This is the foot of a robotic hand. It sits on a plate on the arm and carries the thumb's motor and the palm. Datum: centre of the arm's flange, z up, thumb toward -y; mm.

- Arm plate: 66 across, 9 high, top edge 1.5 × 45°. Notch 8 wide at +y. M3 threads in flats 32.5 from centre, z 5.5, 25° either side of +y and -y.
- Thumb motor: 44 wide, y -33.75 to 24.75, underside z 17.25. M2.5 threads: underside x ±8, y -14; tail x ±8, z 23. Its own leads enter by an opening in the underside, 8.5 × 8 at x 13, y -4; their sockets lie behind its cable cover.
- Palm's back, leaning 60°: M3 threads at x ±17, (y, z) = (45.3, 38.3) and (40.8, 30.5).
- Leads with plugs 9.5 wide pass under the motor and out at -y.
- The opened thumb comes in to y -37.5 and dips to z 7.7.

The motor reacts 4.0 N m in use and 10.6 when blocked; the palm brings 5. Indoors. Ten a year; the hand must fit one way only.

Ten a year and slanted seats on a hollow foot point to a PETG print, standing on its rim.

The base is a disc 79.5 mm across and 14 high. Its hollow clears the plate by 0.2 mm at the side and bears on the 45° edge, which centres it. A rib 7.7 mm wide enters the notch, so it goes on one way only. The rim's screw holes are 5 mm wide to take brass sleeves, which carry the clamping force past the plastic.

A pedestal 40 mm wide rises to the motor. Two bosses in its 32 mm bore take the front screws from inside the hollow, and the tail has two more. An 11 by 6 mm channel under the motor passes the plugs, and a ramp leads them out through the rim.

The neck behind is 56 mm wide and grows out of the rim at a slope that prints without support. A step at z 6.5 in the front rim clears the opened thumb.

The model, in build123d:

```python
"""Wrist base. The disc that goes over the arm plate, with the cradle for the thumb's servo and the palm."""

from build123d import *

LEAN = 60  # the palm against the wrist's face
KNUCKLE_Y, KNUCKLE_Z = 29, 117  # base axis of the middle finger
THUMB_Y, THUMB_Z = -20, 34  # base axis of the thumb
PLAY = 0.1
LEAD_IN = 0.4
M25_CLEAR = 2.7
M3_CLEAR = 3.4
M25_BORE = 5.4
M3_BORE = 6.2
PLUG_W, PLUG_ROOM = 9.5, 0.75  # JST EHR-3, the widest plug; every way for a lead lets it pass
PLUG_WAY = PLUG_W + 2 * PLUG_ROOM
SERVO_W = 23
SERVO_H = 20
HORN_OUT = 3
HORN_FACE = SERVO_W / 2 + HORN_OUT
BIG_W = 44
BIG_H = 33.5
BIG_TAIL = 44.75
BIG_CHAMFER = 2.2
BIG_HOLE_X = 8
BIG_HOLE_Y = (-6, -38)
BIG_TAIL_HOLE_Z = 11
BIG_SLOT_X, BIG_SLOT_Y, BIG_SLOT = -13, -16, (8.5, 8, 5)  # the way to both bus sockets, behind the cable cover
SADDLE_UNDER = SERVO_H / 2 + 5.4
SPREAD_W = -SADDLE_UNDER - PLAY - HORN_FACE  # middle of the spread servos under the knuckles
PALM_END = -75
STILT_H = 7
DECK = SPREAD_W - SERVO_W / 2 - STILT_H
DECK_T = 5
PALM_BACK = DECK - DECK_T
SERVO_ROOM = 0.3
NECK_BOLT_X, NECK_BOLT_Y, NECK_GRIP = 17, (-60, -69), 3.5
WRIST_D, WRIST_H, WRIST_ROUND, WRIST_BORE = 79.5, 14, 2.5, 32
ARM_PLATE_D, ARM_PLATE_H, ARM_CONE, ARM_ROOM, ARM_RELIEF = 66, 9, 1.5, 0.2, 0.5  # the plate that the wrist base sits on like a cup
KEY_W, KEY_AT, KEY_ROOM = 8, 32, 0.15  # a rib in the cup and a notch in the plate let the hand go on one way only
CUP_SCREW_Z, CUP_SCREW_ANGLE, CUP_FLAT = 5.5, 25, 0.5  # four screws through the cup's rim, into flats on the plate
LIMITER_D, LIMITER_L = 5, 5  # each screw clamps a brass sleeve on its flat, and no plastic
PEDESTAL_W, PEDESTAL_NOSE = 40, -30
NECK_W, NECK_FOOT, NECK_TOP, NECK_STRAP, CHEEK_TIP = 56, 29, -55, 5, -12
TAIL_GRIP, BED_BOSS = 3, 10  # under the thumb servo's screws; two bosses in the bore hold its nose down on the pedestal
CHANNEL_W, CHANNEL_DEPTH = PLUG_WAY, 6  # the thumb's leads run under its servo, above the cup
RAMP_TOP, RAMP_FOOT, RAMP_ROUND = -32, 1, 3  # and leave by a ramp through the rim: where it begins, how high it ends
HEEL_ROOM_Y, HEEL_ROOM_Z = -36.8, 6.5  # a step in the rim takes the thumb's heel as it opens
PALM_ON_WRIST = Pos(0, KNUCKLE_Y, KNUCKLE_Z) * Rot(LEAN, 0, 0)
THUMB_ON_WRIST = Pos(0, THUMB_Y, THUMB_Z) * Rot(0, 0, 180)
SIDES = (1, -1)
UP = (Align.CENTER, Align.CENTER, Align.MIN)
DOWN = (Align.CENTER, Align.CENTER, Align.MAX)


def facing(point, way):
    """A place on a face, with z pointing out of it."""
    across = (0, 1, 0) if abs(way[0]) > 0.9 else (1, 0, 0)
    return Location(Plane(origin=point, x_dir=across, z_dir=way))


def lifted(places, z):
    return [place * Pos(0, 0, z) for place in places]


def bore(places, diameter, depth):
    with Locations(*places):
        Cylinder(diameter / 2, depth, align=DOWN, mode=Mode.SUBTRACT)


def screw_hole(seats, clear, grip, head, rise):
    """A clearance hole under each seat, and room for the head over it."""
    bore(seats, clear, grip)
    bore(lifted(seats, rise), head, rise)


def block(xs, ys, zs, mode=Mode.ADD):
    with Locations(tuple((a + b) / 2 for a, b in (xs, ys, zs))):
        Box(*(abs(b - a) for a, b in (xs, ys, zs)), mode=mode)


def both(half):
    return (-half, half)


def spot(place, *point):
    return [round(v, 3) for v in (place * Pos(*point) if point else place).position]


def big_side_holes(side, ys=BIG_HOLE_Y):
    return [facing((x, y, side * BIG_H / 2), (0, 0, side)) for x in both(BIG_HOLE_X) for y in ys]


def big_tail_holes(zs=both(BIG_TAIL_HOLE_Z)):
    return [facing((x, -BIG_TAIL, z), (0, -1, 0)) for x in both(BIG_HOLE_X) for z in zs]


NECK_INSERTS = [facing((x, y, PALM_BACK), (0, 0, -1)) for x in both(NECK_BOLT_X) for y in NECK_BOLT_Y]


def thumb_servo_room(at, rise=0.0):
    with BuildPart() as room:
        block(both(BIG_W / 2 + SERVO_ROOM), (-BIG_TAIL - SERVO_ROOM, BIG_TAIL), (-BIG_H, BIG_H / 2 + rise))
    return at * room.part


def lead_channel(at):
    """Down behind the thumb servo's tail, and forward under it."""
    with BuildPart() as way:
        block(both(CHANNEL_W / 2), (-BIG_TAIL - CHANNEL_DEPTH, BIG_TAIL), (-BIG_H / 2 - CHANNEL_DEPTH, BIG_H))
        fillet(way.edges().filter_by(Axis.X).group_by(Axis.Y)[0].sort_by(Axis.Z)[0], CHANNEL_DEPTH)
        block(both(CHANNEL_W), (-BIG_TAIL + BIG_CHAMFER, 2 * BIG_TAIL), (BIG_H / 2 - 1, 2 * BIG_H), Mode.SUBTRACT)
    return at * way.part


NECK_SEATS = [PALM_ON_WRIST * insert * Pos(0, 0, NECK_GRIP) for insert in NECK_INSERTS]
TAIL_SEATS = [THUMB_ON_WRIST * hole for hole in lifted(big_tail_holes([-BIG_TAIL_HOLE_Z]), TAIL_GRIP)]
BED_SEATS = [THUMB_ON_WRIST * hole for hole in lifted(big_side_holes(-1, BIG_HOLE_Y[:1]), TAIL_GRIP)]
CUP_TAPS = [Rot(0, 0, end + side * CUP_SCREW_ANGLE) * Pos(0, ARM_PLATE_D / 2 - CUP_FLAT, CUP_SCREW_Z) * Rot(-90, 0, 0) for end in (0, 180) for side in SIDES]
CUP_SEATS = lifted(CUP_TAPS, LIMITER_L)


def cup_section(room, relief):
    """Half of the arm plate's section, or of the hollow over it. The two meet on the cone."""
    radius, top = ARM_PLATE_D / 2 + room, ARM_PLATE_H + relief
    with BuildSketch(Plane.XZ) as half:
        Polygon((0, 0), (radius, 0), (radius, ARM_PLATE_H - ARM_CONE - room), (ARM_PLATE_D / 2 - ARM_CONE - relief, top), (0, top), align=None)
    return half.sketch


def key_outline(room):
    """The notch in the plate's back edge, or the rib that enters it."""
    with BuildSketch() as key:
        with Locations((0, KEY_AT + KEY_W / 8)):
            SlotCenterToCenter(KEY_W / 4, KEY_W - 2 * room, rotation=90)
    return key.sketch


rim, foot, tail, bed = WRIST_D / 2, WRIST_H - WRIST_ROUND, THUMB_Y + BIG_TAIL, THUMB_Z - BIG_H / 2
in_palm = lambda y, z: tuple(spot(PALM_ON_WRIST, 0, y, z)[1:])
tip, heel = in_palm(PALM_END, CHEEK_TIP), in_palm(PALM_END, PALM_BACK)
with BuildPart() as neck:
    with BuildSketch(Plane.YZ):
        Polygon((NECK_FOOT, WRIST_H), (NECK_FOOT, foot), (rim + 1, foot), in_palm(NECK_TOP, PALM_BACK - NECK_STRAP), in_palm(NECK_TOP, PALM_BACK), heel, tip, (tip[0], tip[1] - 3), align=None)
    extrude(amount=NECK_W / 2, both=True)
    add(thumb_servo_room(THUMB_ON_WRIST), mode=Mode.SUBTRACT)
    block(both(BIG_W / 2), (tail, heel[0]), (WRIST_H, heel[1]))
    with BuildSketch(Plane.XZ):  # the neck grows out of the rim, at a slope that prints free
        Polygon((0, foot), (rim, foot), (rim, WRIST_H), (rim + 30, WRIST_H + 40), (0, WRIST_H + 40), align=None)
    revolve(axis=Axis.Z, mode=Mode.INTERSECT)
with BuildPart() as key:
    extrude(key_outline(KEY_ROOM), amount=ARM_PLATE_H + ARM_RELIEF)
    chamfer(key.edges().group_by(Axis.Z)[0], 2 * LEAD_IN)
with BuildPart() as base:
    Cylinder(WRIST_D / 2, WRIST_H, align=UP)
    fillet(base.edges().sort_by(Axis.Z)[-1], WRIST_ROUND)
    chamfer(base.edges().sort_by(Axis.Z)[0], 0.5)
    with BuildSketch(Plane.XY.offset(WRIST_H)):
        with Locations((0, PEDESTAL_NOSE)):
            Rectangle(PEDESTAL_W, tail - PEDESTAL_NOSE, align=(Align.CENTER, Align.MIN))
    extrude(amount=bed - WRIST_H)
    add(neck.part)
    bore([Pos(0, 0, bed)], WRIST_BORE, bed)
    with Locations(*lifted(BED_SEATS, -TAIL_GRIP)):
        Cylinder(BED_BOSS / 2, bed - ARM_PLATE_H, align=UP)
    revolve(cup_section(ARM_ROOM, ARM_RELIEF), Axis.Z, mode=Mode.SUBTRACT)
    add(key.part)
    screw_hole(CUP_SEATS, LIMITER_D, LIMITER_L, M3_BORE, LIMITER_L)
    add(lead_channel(THUMB_ON_WRIST), mode=Mode.SUBTRACT)
    with BuildSketch(Plane.YZ) as ramp:  # the leads leave below the thumb's swing
        floor = bed - CHANNEL_DEPTH
        Polygon((-rim, RAMP_FOOT), (RAMP_TOP, floor), (THUMB_Y, floor), (THUMB_Y, bed), (-rim, bed), align=None)
        fillet(ramp.vertices().group_by(Axis.X)[1], RAMP_ROUND)
    extrude(amount=CHANNEL_W / 2, both=True, mode=Mode.SUBTRACT)
    block(both(rim), (-rim, HEEL_ROOM_Y), (HEEL_ROOM_Z, WRIST_H), Mode.SUBTRACT)
    with Locations(THUMB_ON_WRIST * Pos(BIG_SLOT_X, BIG_SLOT_Y, -BIG_H / 2)):  # under the servo's socket
        Box(*BIG_SLOT[:2], bed - ARM_PLATE_H, align=DOWN, mode=Mode.SUBTRACT)
    screw_hole(NECK_SEATS, M3_CLEAR, NECK_STRAP, M3_BORE, WRIST_H)
    screw_hole(TAIL_SEATS, M25_CLEAR, TAIL_GRIP, M25_BORE, 2 * WRIST_H)
    bore(BED_SEATS, M25_CLEAR, TAIL_GRIP)
    with BuildSketch(Plane.XY.offset(bed - TAIL_GRIP)):  # one slot for both heads, across the leads' channel
        with Locations((0, THUMB_Y - BIG_HOLE_Y[0])):
            SlotCenterToCenter(2 * BIG_HOLE_X, M25_BORE)
    extrude(amount=-WRIST_H, mode=Mode.SUBTRACT)

result = base.part
```
